- Links shoulder to elbow in a hand-led desktop arm.
- Datum: centre of the shoulder axis; y along it, z up the arm, x back.
- Shoulder servo: 16 mm discs with outer faces at y ±14.5, each with four 1.6 mm pilots on a 12 mm circle; screws may enter 3 mm. The −y disc has a 5.2 mm hub, 1.5 deep. The case, 23 mm thick, sweeps a 26.5 mm radius.
- Elbow servo: axis parallel, at x −20, z 100. Its case fills x −29.5 to 4.5, z 90 to 110, y ±11.5. Only its tail may be held; holes at x 2.5, z 92 and 108, both faces.
- The next link turns round the elbow: within 24 mm of that axis stay inside y ±14.5.
- A lead of 1.3 mm wires passes beside the shoulder case and climbs the arm.
- Load: 5 N along y, 227 mm beyond the elbow axis, in any pose.
- 300 a year, indoors.

The part has to straddle one servo and grip the next, so from the front it is an arch, a waist and an open V. The arch crowns at 36.4 mm. Over the edges of the case it is still 27.9 mm from the axis, which clears the 26.5 mm sweep.

The cheeks are 3 mm thick, so 6 mm screws enter the discs by the permitted 3 mm. A 0.7 mm high spigot snaps into the hub and centres the arm. Round the pads the cheeks stand back 1 mm for the wires.

The V ends in tabs at y ±14.2, just inside the next link, with a seat 0.15 mm clear of the case on each side.

The waist is about 9.0 × 10.7 mm. With the hand straight up, 5 N × 280 mm over 144 mm³ gives 10 MPa. Twist at the crotch of the V is worse; I estimate yield from 6 N, to be tested. So I print it in solid PLA on its flat back, strands along both legs.

The model, in build123d:

```python
"""Upper arm."""

from build123d import *

SERVO_L = 34
SERVO_W = 20
SERVO_T = 23
SERVO_NOSE = 9.5
SERVO_TAIL = SERVO_L - SERVO_NOSE
SERVO_MID = SERVO_TAIL - SERVO_L / 2
SERVO_FACE = SERVO_T / 2
CASE_HOLES_L = 30
CASE_HOLES_W = 16
TAIL_HOLE = SERVO_MID + CASE_HOLES_L / 2
HORN_D = 16
HORN_CIRCLE = 12
HORN_PROUD = 3
HORN_FACE = SERVO_FACE + HORN_PROUD
HORN_DEPTH = 3  # the most that a screw may enter horn or idler
HUB_D = 5.2
CLEAR_D = 2.4
BORE_D = 4.2
HORN_SCREW_L = 6
THIN_SEAT = 1.6
SEAT_PLAY = 0.15
LEAD_IN = 0.5
POCKET = SERVO_FACE + SEAT_PLAY
CHEEK_T = HORN_SCREW_L - HORN_DEPTH
CHEEK_OUT = HORN_FACE + CHEEK_T
PAD_R, PAD_FOOT_R, RELIEF_R, RELIEF_DEPTH = 8.6, 11, 15, 1  # the cheeks are relieved round horn and idler, where the wires pass under them
CHEEK_IN = HORN_FACE + RELIEF_DEPTH
HUB_PLAY = 0.2
HUB_SNAP_H = 0.7
HUB_LEAD_IN = 0.4
RUNNING_GAP = 0.3
TAB_OUT = HORN_FACE - RUNNING_GAP
UPPER_L, ELBOW_AHEAD = 100, 20
FORK_R, ARCH_START, ARCH_TOP = 8.2, 15, 36.5
ARCH_OUT = CHEEK_IN + CHEEK_T
HIP_Y, HIP_Z, WAIST_Y, WAIST_Z, WAIST_R = 10, 35, 4.2, 46.5, 5
VEE_Z, VEE_R, HEAD_Z, WALL_Z = 50, 1.5, 85, 88
UPPER_BACK, WAIST_FRONT, HEAD_FRONT = FORK_R, -2.5, -4.5
HEAD_TOP = UPPER_L + SERVO_W / 2 + 1
LOW = (Align.CENTER, Align.CENTER, Align.MIN)


def side(y):
    """The plane at y with x and z as its axes, facing away from the middle."""
    return Plane(origin=(0, y, 0), x_dir=(1, 0, 0), z_dir=(0, 1 if y > 0 else -1, 0))


def hub_spigot(high):
    """Stands on z = 0 and centres a link in the hub of its horn."""
    with BuildPart(mode=Mode.PRIVATE) as spigot:
        Cylinder((HUB_D - HUB_PLAY) / 2, high, align=LOW)
        chamfer(spigot.edges().sort_by(Axis.Z)[-1], HUB_LEAD_IN)
    return spigot.part


def cheek_rims(part):
    """The inner edges of a fork's round ends, which slide over horn and idler."""
    return part.edges().filter_by(GeomType.CIRCLE).filter_by(lambda e: abs(abs(e.arc_center.Y) - HORN_FACE) < 0.01 and e.radius > HORN_D / 2)


def cheek_relief():
    """The ring that is taken out of a fork; it leaves a pad on each cheek for horn and idler."""
    with BuildPart(mode=Mode.PRIVATE) as ring:
        with BuildSketch():
            Polygon((PAD_R, -HORN_FACE), (PAD_FOOT_R, -CHEEK_IN), (RELIEF_R, -CHEEK_IN), (RELIEF_R, CHEEK_IN), (PAD_FOOT_R, CHEEK_IN), (PAD_R, HORN_FACE), align=None)
        revolve(axis=Axis.Y)
    return ring.part


def cheek_spigot(horn):
    """On the side of the horn, 1 or -1: the cheeks spring apart until it drops into the hub."""
    return Pos(0, horn * HORN_FACE) * Rot(horn * 90, 0, 0) * hub_spigot(HUB_SNAP_H)


pocket_floor = SERVO_TAIL - ELBOW_AHEAD
with BuildPart() as arm:
    # Seen from the front: a pointed arch, a waist and an open V
    with BuildSketch(Plane.YZ) as front:
        with BuildLine():
            Polyline((0, ARCH_TOP), (0, HEAD_TOP), (TAB_OUT, HEAD_TOP), (TAB_OUT, HEAD_Z), (WAIST_Y, WAIST_Z), (HIP_Y, HIP_Z))
            TangentArc((ARCH_OUT, ARCH_START), (HIP_Y, HIP_Z), tangent=(0, 1))
            Polyline((ARCH_OUT, ARCH_START), (CHEEK_OUT, FORK_R), (CHEEK_OUT, -FORK_R), (HORN_FACE, -FORK_R), (HORN_FACE, PAD_FOOT_R),
                     (CHEEK_IN, PAD_FOOT_R), (CHEEK_IN, ARCH_START))
            TangentArc((CHEEK_IN, ARCH_START), (0, ARCH_TOP), tangent=(0, 1))
        make_face()
        fillet(front.vertices().sort_by_distance((WAIST_Y, WAIST_Z))[0], WAIST_R)
        mirror(about=Plane.YZ)
        Polygon((0, VEE_Z), (POCKET, WALL_Z), (-POCKET, WALL_Z), align=None, mode=Mode.SUBTRACT)
        fillet([front.vertices().sort_by_distance((0, z))[0] for z in (VEE_Z, ARCH_TOP)], VEE_R)
    extrude(amount=2 * FORK_R, both=True)
    # Seen from the side: a flat back, round cheeks and a front that sinks in at the waist
    with BuildSketch(Plane.XZ):
        with BuildLine():
            CenterArc((0, 0), FORK_R, 180, 180)
            Polyline((UPPER_BACK, 0), (UPPER_BACK, HEAD_TOP), (HEAD_FRONT, HEAD_TOP), (HEAD_FRONT, HEAD_Z))
            Spline((HEAD_FRONT, HEAD_Z), (WAIST_FRONT, WAIST_Z), (-FORK_R, 0), tangents=((0, -1), (0, -1)))
        make_face()
    extrude(amount=2 * CHEEK_OUT, both=True, mode=Mode.INTERSECT)
    chamfer(cheek_rims(arm), LEAD_IN)
    add(cheek_relief(), mode=Mode.SUBTRACT)
    add(cheek_spigot(-1))
    # Seat of the elbow servo
    with BuildSketch(Plane.XY.offset(WALL_Z)):
        Polygon((pocket_floor, -POCKET), (pocket_floor, POCKET), (HEAD_FRONT + LEAD_IN, POCKET), (HEAD_FRONT - LEAD_IN, POCKET + 2 * LEAD_IN),
                (HEAD_FRONT - LEAD_IN, -POCKET - 2 * LEAD_IN), (HEAD_FRONT + LEAD_IN, -POCKET), align=None)
    extrude(amount=HEAD_TOP - WALL_Z, mode=Mode.SUBTRACT)
    with Locations(*[Pos(TAIL_HOLE - ELBOW_AHEAD, 0, UPPER_L + k * CASE_HOLES_W / 2) * side(s * TAB_OUT).location for k in (-1, 1) for s in (-1, 1)]):
        CounterBoreHole(CLEAR_D / 2, BORE_D / 2, TAB_OUT - POCKET - THIN_SEAT, CHEEK_T)
    with Locations(side(CHEEK_OUT), side(-CHEEK_OUT)):
        with PolarLocations(HORN_CIRCLE / 2, 4):
            Hole(CLEAR_D / 2, CHEEK_T + 1)

result = arm.part
```
